This plate closes the top of a heater's gas cabinet and carries the glass flame tube. Datum: the heater's axis, and the plate's underside as level 0; y points to the rear.

- Three legs, one at the rear and the others at ±120°. Their flat backs are 271 mm from the axis at level 0 and lean 5.6°, with M5 screws 20.6 and 47.4 mm below.
- Outer faces midway between legs: their inner surfaces are 152 mm out at 14 mm below, tilted 2.8°.
- Tube: 2.7 kg, on a soft ring with a 114 mm neck and a 1.3 mm groove.
- Cover above: M5 screws at radius 118 mm, one at the front, others at ±120°.
- Control box below, about 1.3 kg, 220 mm wide: M5 screws from below at x ±119, y −85 and −10. Its knob is in front of y = −128 and must be seen from above.
- Door: M3 magnets on the front face at x ±165, 14 mm below; a lanyard's snap hook clips on at the centre.

Yearly need: 20,000.

Everything here hangs on flat faces at three angles, which suits one folded blank: 1 mm DC01 steel, powder coated. The thickness also fits the ring's 1.3 mm groove.

Each side has a rim folded down 25 mm. It stiffens the plate, and at the front it holds the magnets. The rims stay 0.5 mm behind the faces' inner surfaces, so the plate goes in without forcing. At each leg a 22 mm wide tab folds down along the leaning back and takes both screws.

The centre hole is 113 mm, so the ring's 114 mm neck grips it. The front is cut back 230 mm wide to y = −129, which opens the view to the knob. The cut takes the middle out of the front rim but leaves its ends, where the magnets sit. A lug 16 mm long stays in the middle of the cut, with an 8 mm hole for the snap hook.

Seven 6 mm holes seat M5 weld nuts, so the screws of the cover and the control box need only a screwdriver.

CAD program (CadQuery, mm):

```python
"""Middle plate. The bay in its front edge lets a standing user see the knob and its marks."""

from math import asin, atan, cos, degrees, radians, sin, sqrt, tan
import cadquery as cq

LEAN = 5.6  # of each leg
FACE_R = 186  # axis to the outside of the outer faces, at the floor
THIRDS = (0, 120, 240)
TILT = degrees(atan(tan(radians(LEAN)) / 2))  # of each face
SPLAY = asin(sin(radians(LEAN)) * sqrt(3) / 2)  # of a leg within a face, radians
WING_T = 2  # thickness of the outer faces
LEG_BACK = 35  # corner line to the flat back
LEG_JOINT = 712
SPLICE_SCREWS = (-82, -55, 55, 82)  # from the joint
M3_CLEAR = 3.2
M5_CLEAR = 5.5
NUT_HOLE = 6
DECK_Z, DECK_T, DECK_RIM, DECK_HOLE, DECK_TAB = 671, 1, 25, 113, 56  # the middle plate
BAY_W, LUG_W, LUG_L, LUG_HOLE = 230, 48, 16, 8  # it is cut back over the controls, but for a lug for the lanyard's snap hook
TAB_W, PLATE_PLAY = 22, 0.5  # corner tabs; room between a rim and the outer face before it
COVER_SCREW_R = 118
MAGNET_X = 165
MAGNET_AT = 658
BOX_FRONT = -128
BOX_SCREWS = [(x, y) for x in (-119, 119) for y in (-85, -10)]
FACE = cq.Location((0, -FACE_R, 0), (90 - TILT, 0, 0))  # the front face, z outward
LEG = cq.Location((0, 2 * FACE_R, 0), (LEAN, 0, 0))  # the rear corner line, y outward
BAY_Y = BOX_FRONT - 1  # the middle plate's edge over the controls


def around(*points):
    """The points, once for each of the three sides."""
    return [
        (x * cos(a) - y * sin(a), x * sin(a) + y * cos(a))
        for a in map(radians, THIRDS)
        for x, y in points
    ]


def side_r(z, depth):
    """From the axis to a plane that lies depth behind a face."""
    return FACE_R - z * tan(radians(TILT)) - depth / cos(radians(TILT))


def corner_r(z, depth):
    """From the axis to a plane that lies depth inside a leg's back."""
    return 2 * FACE_R - z * tan(radians(LEAN)) - (LEG_BACK + depth) / cos(radians(LEAN))


def on_back(along, out=0):
    """A place on a leg's back, in the leg's frame; z points away from it."""
    return cq.Location((0, -LEG_BACK - out, along), (90, 0, 0))


def three_sided(side, corner):
    """The corners of a triangle with its tips cut off."""
    x = (2 * corner - side) / sqrt(3)
    return around((-x, -side), (x, -side))


def flange(width, t, angle, length, corner, tip=None):
    """A downward bend of inside radius t along the x axis, and a flat of that length, which may narrow to tip."""
    tip = tip or width
    bend = (
        cq.Workplane("XZ")
        .center(0, t / 2)
        .rect(width, t)
        .revolve(angle, (0, -1.5 * t), (-1, -1.5 * t))
    )
    flat = (
        cq.Workplane("XY")
        .polyline([(-width / 2, 0), (width / 2, 0), (tip / 2, length), (-tip / 2, length)])
        .close()
        .extrude(t)
        .edges("|Z and >Y")
        .fillet(corner)
        .rotate((0, 0, -t), (1, 0, -t), -angle)
    )
    return bend.union(flat)


def holes(places, d, depth=3):
    """Cylinders to cut away, centred on the places."""
    pin = cq.Workplane("XY").cylinder(2 * depth, d / 2).val()
    return cq.Workplane("XY").newObject([pin.moved(place) for place in places])


here, front = cq.Location((0, 0, -DECK_Z)), -FACE_R
DECK_TAB_SCREWS = [here * LEG * on_back(LEG_JOINT + along, DECK_T) for along in SPLICE_SCREWS[:2]]
COVER_SCREWS = around((0, -COVER_SCREW_R))
MAGNETS = [here * FACE * cq.Location((x, MAGNET_AT, -WING_T - PLATE_PLAY)) for x in (-MAGNET_X, MAGNET_X)]

# a three-sided plate with a rim behind each face and a tab on each leg's back
side = side_r(DECK_Z - DECK_T, WING_T + PLATE_PLAY + 2 * DECK_T)
corner = corner_r(DECK_Z - DECK_T, 2 * DECK_T)
width = 2 * (2 * corner - side) / sqrt(3) - 6

deck = (
    cq.Workplane("XY")
    .polyline(three_sided(side, corner))
    .close()
    .moveTo(0, 0)
    .circle(DECK_HOLE / 2)
    .moveTo(0, BAY_Y - LUG_L / 2)
    .circle(LUG_HOLE / 2)
    .pushPoints(COVER_SCREWS + BOX_SCREWS)
    .circle(NUT_HOLE / 2)
    .extrude(DECK_T)
)

rim = flange(
    width, DECK_T, 90 - TILT, DECK_RIM, corner=2, tip=width - 2 * DECK_RIM * tan(SPLAY)
).translate((0, side, 0))
tab = (
    flange(TAB_W, DECK_T, 90 - LEAN, DECK_TAB, corner=5)
    .translate((0, corner, 0))
    .cut(holes(DECK_TAB_SCREWS, M5_CLEAR))
)
for angle in THIRDS:
    deck = deck.union(rim.rotate((0, 0, 0), (0, 0, 1), angle + 180))
    deck = deck.union(tab.rotate((0, 0, 0), (0, 0, 1), angle))

lug = [(-LUG_W / 2, BAY_Y), (-LUG_HOLE, BAY_Y - LUG_L), (LUG_HOLE, BAY_Y - LUG_L), (LUG_W / 2, BAY_Y)]
bay = (
    cq.Workplane("XY", origin=(0, 0, -2 * DECK_RIM))
    .polyline(
        [(-BAY_W / 2, front), (BAY_W / 2, front), (BAY_W / 2, BAY_Y), *lug[::-1], (-BAY_W / 2, BAY_Y)]
    )
    .close()
    .extrude(4 * DECK_RIM)
    .edges("|Z")
    .fillet(5)
)
deck = deck.cut(bay)

# the rim's lower corners beside the bay
deck = (
    deck.edges()
    .filter(lambda e: abs(abs(e.Center().x) - BAY_W / 2) < 0.01 and e.Center().z < -DECK_RIM)
    .fillet(5)
)

result = deck.cut(holes(MAGNETS, M3_CLEAR))
```
